- Rotating end cap of an open outrunner motor; it joins magnet ring, shaft and propeller.
- Heights are from the motor's mounting face, along its axis.
- A steel ring, 82 outside and 78 bore, ends at 41.5 with 0.4 mm chamfers. Its magnets reach up to 38.5, with a 0.5 mm air gap to the stator.
- The stator is 72 mm across. Its windings, 70 mm across, reach 41.5 and must not be touched. The shaft's 16.5 mm shim ends at 42.5.
- The shaft is 11.99 mm, with a 16 mm head whose underside is at 49.
- The propeller seats at 51, centred by the shaft, on four M4 screws on a 24 mm circle. They reach 7 mm below the seat.
- Peak torque 8 N m, thrust 200 N either way, 6,200 rpm.
- Cooling air must pass through. Dry hall. Eighty a year.

Torque should go from the ring to the propeller screws without loading the shaft, so one turned piece of 6061-T6 carries both. Skirt and shaft bore are cut in one chucking, because any offset between them eats into the 0.5 mm air gap.

The skirt enters the ring by 3 mm, down to the magnets, with 0.06 mm on the diameter for adhesive. At 8 N m the bond sees 205 N on about 540 mm², or 0.4 MPa. A rim seats on the ring's end and sets the height.

The 11.97 mm bore presses on the shaft, and a recess 2 mm deep takes its head below the propeller's seat. The underside at 42.5 clears the windings by 1 mm.

The crown thins from 5 mm at the hub to 3 mm near the rim. Six kidney windows, 12 mm wide, let air through, and are milled together with the four M4 threads. The hub leaves 8.5 mm of thread.

The model, in CadQuery:

```python
"""Bell. Takes the torque from the flux ring straight to the propeller's four screws. The bonded rotor is balanced to G2.5 with putty in the skirt"""

from math import cos, radians, sin
import cadquery as cq

MOTOR_D = 82
HUB_TOP = 41.5
STATOR_Z = 18.5
STATOR_H = 20
RING_BORE = 78
RING_TOP = 41.5
BOND = 0.06  # play of a bonded seat
SHIM_T = 1
BELL_UNDER = HUB_TOP + SHIM_T
BELL_SKIRT_BORE, BELL_BORE = 73, 11.97
BELL_RIM_TOP, RIM_BEVEL, BELL_CROWN, BELL_HUB_D, PROP_SEAT = 44, (2, 1.5), 47.5, 34, 51
BELL_VENTS, BELL_VENT_R, BELL_VENT_W, BELL_VENT_ARC = 6, 27.5, 12, 20
HEAD_D, HEAD_H = 16, 2
PROP_PCD = 24
EDGE = 0.4  # lead-in on the shaft bore and the skirt


def around(radius, count, start=0):
    """Places (x, y) on a circle."""
    return [(radius * cos(radians(start + 360 * k / count)), radius * sin(radians(start + 360 * k / count))) for k in range(count)]


def half_section(*points):
    """The sketch of a turned piece from its (radius, height) corners."""
    return cq.Workplane("XZ").polyline(points).close()


PROP_SCREWS = around(PROP_PCD / 2, 4, 45)


def vents(radius, width, arc, angles):
    """The sketch of kidney-shaped cooling windows."""
    inner, outer = radius - width / 2, radius + width / 2
    windows = cq.Workplane("XY")
    for angle in angles:
        (in_1,), (in_mid,), (in_2,) = [around(inner, 1, angle + a) for a in (-arc / 2, 0, arc / 2)]
        (out_1,), (out_mid,), (out_2,) = [around(outer, 1, angle + a) for a in (-arc / 2, 0, arc / 2)]
        windows = (
            windows.moveTo(*out_1)
            .threePointArc(out_mid, out_2)
            .tangentArcPoint(in_2, relative=False)
            .threePointArc(in_mid, in_1)
            .tangentArcPoint(out_1, relative=False)
            .close()
        )
    return windows


BELL_SKIRT_D, BELL_SKIRT_Z, HEAD_RECESS_D = RING_BORE - BOND, STATOR_Z + STATOR_H, HEAD_D + 0.5
BELL_VENT_ANGLES = tuple(360 * k / BELL_VENTS for k in range(BELL_VENTS))

bore, hub, rim, skirt = BELL_BORE / 2, BELL_HUB_D / 2, MOTOR_D / 2, BELL_SKIRT_D / 2
bell = (
    half_section(
        (bore, BELL_UNDER), (BELL_SKIRT_BORE / 2, BELL_UNDER), (BELL_SKIRT_BORE / 2, BELL_SKIRT_Z), (skirt - EDGE, BELL_SKIRT_Z),
        (skirt, BELL_SKIRT_Z + EDGE), (skirt, RING_TOP), (rim, RING_TOP), (rim, BELL_RIM_TOP), (rim - RIM_BEVEL[0], BELL_RIM_TOP + RIM_BEVEL[1]),
        (hub, BELL_CROWN), (hub, PROP_SEAT), (HEAD_RECESS_D / 2, PROP_SEAT), (HEAD_RECESS_D / 2, PROP_SEAT - HEAD_H),
        (bore + EDGE, PROP_SEAT - HEAD_H), (bore, PROP_SEAT - HEAD_H - EDGE))
    .revolve(360, (0, 0, 0), (0, 1, 0))
    .cut(vents(BELL_VENT_R, BELL_VENT_W, BELL_VENT_ARC, BELL_VENT_ANGLES).extrude(PROP_SEAT))
    .cut(cq.Workplane("XY").pushPoints(PROP_SCREWS).circle(4 / 2).extrude(PROP_SEAT + 1))
)

result = bell
```
